- Carries a miniature camera on a servo's horn, inside the clear dome of an underwater vehicle. It swings from 45° below level to 60° above.
- Datum: the servo's output axis and the horn's outer face.
- Horn: 2 mm thick, hub 8.4 mm across, one arm tapering to a 4.4 mm round tip centred 17 mm out. An M3 screw runs down the axis.
- Camera: 13 x 13 x 7 mm, 4 g, lens facing outward. Its back sits 24 mm from the axis, its centre 2.6 mm from the datum face towards the servo.
- The servo's case comes to within 6.6 mm of the datum face, or 5 mm at the 13 mm boss round its output, and reaches 14.2 mm from the axis on the camera's side.
- Stall torque 0.33 N m if the camera jams. Dry. Two a year.

The load is trivial, so the shape follows the fit. The horn itself acts as the key: a pocket 2 mm deep with its outline, 0.25 mm larger all round, takes the torque. Even stalled, that is 0.33 / 0.017 = 19 N near the horn's tip. The central screw only holds the arm on.

Outside the horn the arm has 4.9 mm of solid PETG and narrows from 12.5 to 9.5 mm. Beyond the horn a 3 mm pad turns back towards the servo, which brings the camera to its offset centre. The pad starts 21 mm from the axis and so swings clear of the case.

The camera is bonded between two lips, 1.2 mm thick and 2 mm high, in a pocket with 0.6 mm room for glue.

The arm prints on its flat outer side in 0.1 mm layers, with the horn's pocket facing up, so the fine outline comes out clean.

CAD program (CadQuery, mm):

```python
"""Camera arm. Keyed on the horn; the pad at its end holds the camera.

z runs outward along the servo's axis from the seat of the servo's ears: the horn's outer face is at z = 16.6 (HORN_TOP), the camera's centre at z = 14 (SERVO_X).
"""

import cadquery as cq

SERVO_X = 14
HORN_TOP, HORN_T, HORN_HUB_D, HORN_REACH, HORN_TIP_D = 16.6, 2, 8.4, 17, 4.4
HORN_PLAY, GLUE_PLAY = 0.25, 0.6
CAMERA_W = 13
CAMERA_DEPTH = 7
CAMERA_AT = 24
CAMERA_ARM_W, CAMERA_ARM_TOP, CAMERA_PAD_T, CAMERA_LIP = 12.5, 21.5, 3, 1.2
CLEAR = {3: 3.4, 3.5: 4, 4: 4.5, 6: 6.6}


def taper(x0, w0, x1, w1):
    """Corners of a bar along x that narrows from w0 to w1."""
    return [(x0, -w0 / 2), (x1, -w1 / 2), (x1, w1 / 2), (x0, w0 / 2)]


def horn(play, z):
    return (
        cq.Workplane("XY", origin=(0, 0, z))
        .circle(HORN_HUB_D / 2 + play)
        .extrude(HORN_T)
        .polyline(taper(0, HORN_HUB_D - 2 + 2 * play, HORN_REACH, HORN_TIP_D + 2 * play))
        .close()
        .extrude(HORN_T)
        .moveTo(HORN_REACH, 0)
        .circle(HORN_TIP_D / 2 + play)
        .extrude(HORN_T)
    )


low, pocket, pad_l = HORN_TOP - HORN_T, CAMERA_W + GLUE_PLAY, CAMERA_ARM_TOP - SERVO_X + CAMERA_W / 2
pad = cq.Workplane("XY", origin=(CAMERA_AT - CAMERA_PAD_T, 0, CAMERA_ARM_TOP - pad_l)).box(
    CAMERA_PAD_T + 2, pocket + 2 * CAMERA_LIP, pad_l, centered=(False, True, False)
)
camera = cq.Workplane("XY", origin=(CAMERA_AT, 0, CAMERA_ARM_TOP - pad_l)).box(
    CAMERA_DEPTH, pocket, pad_l, centered=(False, True, False)
)
screw = cq.Workplane("XY").circle(CLEAR[3] / 2).extrude(CAMERA_ARM_TOP + 1)

arm = (
    cq.Workplane("XY", origin=(0, 0, low))
    .circle(CAMERA_ARM_W / 2)
    .extrude(CAMERA_ARM_TOP - low)
    .polyline(taper(0, CAMERA_ARM_W, CAMERA_AT, CAMERA_ARM_W - 3))
    .close()
    .extrude(CAMERA_ARM_TOP - low)
    .union(pad)
    .cut(camera)
    .cut(horn(HORN_PLAY, low))
    .cut(screw)
)

result = arm
```
